An insulated panel closes the end wall of an outdoor machine house above its door. Design the panel's outer skin.

- Datum: lower left corner of the outer face, seen from outside. The panel fills a space 940 mm wide and 460 mm high between two wall panels, whose inner faces lie 39.3 mm behind that face.
- Behind the skin are timber and foam, 38 mm deep. A rail lies from 1.3 to 77.3 mm up and stops 5.5 mm short of both ends. Two 76 mm posts at each end run from it to the top edge. All timbers have their long edges rounded to 5 mm.
- The roof covers the top. The ends and the underside must be closed, with no screws showing.
- Wind of 40 m/s loads the face with 0.42 kN, inward or outward.
- In a gust of 20 m/s, the open door's stay pulls the post centred 115 mm from the left end outward, or pushes it toward the room, with 2.1 kN, 119 mm below its foot.
- Rain, -34 to 45 °C.
- 60 a year.

The skin has to close three sides of a timber and foam panel without a visible screw. I make it a shallow tray of 1.27 mm 5052, laser cut and folded, and glue the filling into it.

Ends and underside are returned by 39.27 mm. That covers the 38 mm filling and finishes flush with the neighbouring panels' inner faces. The top stays flat, because the posts run right up to that edge and a return would hit them.

The folds run both ways, so at least one lies along the sheet's grain. All get an inside radius of 4 mm, about three times the thickness, which still clears the timbers' 5 mm edges. At the two lower corners each return stops 6.5 mm short, so the folds don't collide. Left so, both corners would be open to the rain, 6.5 mm each way, where the brief wants them closed. Once the filling is in, I therefore fill them with neutral-cure silicone over their full depth of 39 mm, against the rail's ends. It stays elastic from -34 to 45 °C, and is struck off flush with the returns, so that the panel still fits between its neighbours.

The stay acts below the post, so the glue on its 66 × 383 mm face works hardest at the foot, when the post is pushed toward the room: on a stiff skin 2100 / (66 × 383) + 2100 × 310 / (66 × 383² / 6) = 0.5 MPa. The thin sheet bends and lets the glue peel, so the peak can be higher; the joint is to be tested.

CAD program (build123d, mm):

```python
"""End header skin."""

from math import hypot
from build123d import *

LENGTH, WIDTH, WALL_H = 3250, 1480, 2430
SKIN, SKIN_R, FOAM = 1.27, 4, 38  # some folds run along the grain, so all have an inside radius of about three times the thickness
WALL_T = SKIN + FOAM
CORNER_LONG = 270
CORNER_SHORT = 167
OPENING_H = 1970
END_DOOR_W = WIDTH - 2 * CORNER_LONG
STUD_W = 76
STUD_AT = SKIN + STUD_W / 2
SCREW_PILOT = 4.2
FASCIA_FIRST = CORNER_SHORT - STUD_AT
LOW_PITCH = 241
LOW_ROW = -20
CUT = Mode.SUBTRACT


def oblong(x0, x1, y0, y1):
    """Corners counter-clockwise; the edges are bottom, right, top, left."""
    (x0, x1), (y0, y1) = sorted((x0, x1)), sorted((y0, y1))
    return [(x0, y0), (x1, y0), (x1, y1), (x0, y1)]


def outline(points, on=Plane.XY):
    """A sketch through corners (x, y) or (x, y, radius)."""
    if sum(a[0] * b[1] - b[0] * a[1] for a, b in zip(points, points[1:] + points[:1])) < 0:
        points = points[::-1]
    with BuildSketch(on) as sketch:
        Polygon(*[p[:2] for p in points], align=None)
        for x, y, radius in [p for p in points if len(p) == 3 and p[2]]:
            fillet(sketch.vertices().sort_by_distance((x, y))[0], radius)
    return sketch.sketch


def prism(points, z0, z1, on=Plane.XY, mode=Mode.ADD):
    extrude(outline(points, on.offset(z0)), z1 - z0, dir=on.z_dir, mode=mode)


def drill(places, d, depth, lead=0):
    """Holes down each place's z axis, begun lead above it."""
    if places:
        with Locations(*[place * Pos(0, 0, lead) for place in places]):
            Cylinder(d / 2, depth + lead, align=(Align.CENTER, Align.CENTER, Align.MAX), mode=CUT)


def left_of(a, b):
    run = hypot(b[0] - a[0], b[1] - a[1])
    return (a[1] - b[1]) / run, (b[0] - a[0]) / run


def moved_corner(point, n, by_n, m, by_m):
    """Where two edges meet after each has moved along its normal."""
    turn = n[0] * m[1] - n[1] * m[0]
    return point[0] + (by_n * m[1] - by_m * n[1]) / turn, point[1] + (by_m * n[0] - by_n * m[0]) / turn


def flange(a, b, leg, t, on=Plane.XY, r=None):
    """Folds a leg down from the edge a-b of a sheet that lies under the plane, left of that edge."""
    start, end, r = on.from_local_coords(a), on.from_local_coords(b), r or t
    along = (end - start).normalized()
    with BuildSketch(Plane(start, along.cross(on.z_dir), -along)) as section:
        with Locations((0, -r - t)):
            Circle(r + t)
            Circle(r, mode=CUT)
            Rectangle(r + t, r + t, align=Align.MIN, mode=Mode.INTERSECT)
        with Locations((r, -leg)):
            Rectangle(t, leg - r - t, align=Align.MIN)
    extrude(section.sketch, (end - start).length, dir=along)


def tray(points, t, legs, on=Plane.XY, r=None):
    """A sheet under the plane, to outside sizes, with a leg folded down from each edge that has one."""
    count = len(points)
    normals = [left_of(points[i], points[(i + 1) % count]) for i in range(count)]
    inset = [(t + (r or t)) * bool(leg) for leg in legs]
    web = [moved_corner(points[i], normals[i - 1], inset[i - 1], normals[i], inset[i]) for i in range(count)]
    prism(web, -t, 0, on)
    for i, leg in enumerate(legs):
        if leg:
            a, b = Vector(web[i]), Vector(web[(i + 1) % count])
            relief = (b - a).normalized() * t
            flange(a + relief * bool(legs[i - 1]), b - relief * bool(legs[(i + 1) % count]), leg, t, on, r)


LOW_SCREWS = [x for i in range(7) for x in (FASCIA_FIRST + i * LOW_PITCH, LENGTH - FASCIA_FIRST - i * LOW_PITCH)]
start = CORNER_LONG
width = END_DOOR_W
fascia = False

height = WALL_H - OPENING_H
with BuildPart() as part:
    # The lower corners, open between the returns, are filled with silicone once timber and foam are in.
    tray(oblong(0, width, 0, height), SKIN, (WALL_T, WALL_T, 0, WALL_T), r=SKIN_R)
    drill([Pos(x - start, height + LOW_ROW) for x in LOW_SCREWS if fascia and start < x < start + width], SCREW_PILOT, SKIN)

result = part.part
```
